Design the shaft of a direct-drive propeller motor. Heights are from its mounting face.

It turns in two ball bearings with a 5 mm bore, at 2 to 7 and 21.5 to 26.5; their inner rings are 6.9 mm across. An aluminium cap with a 5.5 mm bore is pressed on it from 27.5 to 32.5 and carries the rotor. The propeller's hub sits on the cap at 33; it is 11 mm tall with a 5 mm bore, under an M5 lock nut 7 mm tall. At the bottom an M3 x 6 screw with a 0.5 mm washer keeps the rotor in.

It must draw out by hand once that screw is gone, and the screw must never squeeze the balls. Thrust is 40 N upward at 14,400 rpm. 8,000 a year, used outdoors.

The journal slides in its bearings and must neither wear nor rust, so I take 420 stainless: turned, hardened, then ground on the journal and the cap's seat.

The journal is 4.994 mm, a few microns under the bore, and the rotor slides out by hand. The lower end stops at 1.9, which is 0.1 mm beyond the lower bearing. The washer therefore tightens on the shaft and leaves 0.1 mm of end play, and the balls stay free. The M3 thread is 7 mm deep for 5.5 mm of screw.

At 26.5 a collar 1 mm thick rests on the upper bearing. Its 6.8 mm diameter keeps it on the inner ring. It is also the stop for the cap, whose seat is 5.512 mm: a press of 0.012 mm. Above that the shaft steps down to 5 mm for the M5 thread and ends at 52, a millimetre above the nut. A centre in the top supports it for turning and grinding.

The part in CadQuery (millimetres):

```python
"""Motor shaft."""

import cadquery as cq
from math import radians, tan

M3 = 3
M5 = 5
M3_PILOT, TAP_DEPTH, PILOT_DEPTH = 2.5, 7, 8.5  # blind M3 holes
SEAT_Z = 33
BEARING_BORE = 5
LOWER_BEARING_Z, TUBE_TOP = 2, 26.5
JOURNAL_PLAY = 0.006
END_PLAY = 0.1  # the shaft screw tightens on the shaft, never on the balls
SHAFT_END = LOWER_BEARING_Z - END_PLAY
COLLAR_D = 6.8
COLLAR_H = 1
HUB_BORE = 5.5
HUB_PRESS = 0.012
BELL_HUB_Z = TUBE_TOP + COLLAR_H
SHAFT_TOP = 52
SHAFT_CENTRE = 2
LEAD_IN = 0.3


def section(points):
    """Half of a turned piece, from (radius, z) corners, standing on the xz plane."""
    return cq.Workplane("XZ").polyline(points).close()


def blind_m3():
    """A tapped hole, upward from z = 0, with its pilot."""
    r, pilot = M3 / 2, M3_PILOT / 2
    return section(
        [(0, 0), (r, 0), (r, TAP_DEPTH), (pilot, TAP_DEPTH), (pilot, PILOT_DEPTH), (0, PILOT_DEPTH + pilot * tan(radians(31)))]
    ).revolve(360, (0, 0, 0), (0, 1, 0))


def shaft_profiles(stock=0):
    """(radius, z) corners from each end of the shaft to its collar, with stock on the ground faces."""
    journal, collar, seat, stud = (BEARING_BORE - JOURNAL_PLAY) / 2 + stock, COLLAR_D / 2, (HUB_BORE + HUB_PRESS) / 2 + stock, M5 / 2
    return ([(journal - LEAD_IN, SHAFT_END), (journal, SHAFT_END + LEAD_IN), (journal, TUBE_TOP), (collar, TUBE_TOP)],
            [(stud - 0.6, SHAFT_TOP), (stud, SHAFT_TOP - 0.6), (stud, SEAT_Z - 0.3), (seat, SEAT_Z - 1), (seat, BELL_HUB_Z), (collar, BELL_HUB_Z)])


lower, upper = shaft_profiles()
shaft = (
    section([(0, SHAFT_END), *lower, *reversed(upper), (SHAFT_CENTRE / 2, SHAFT_TOP), (0, SHAFT_TOP - SHAFT_CENTRE / 2 / tan(radians(30)))])
    .revolve(360, (0, 0, 0), (0, 1, 0))
    .cut(blind_m3().translate((0, 0, SHAFT_END)))
)

result = shaft
```
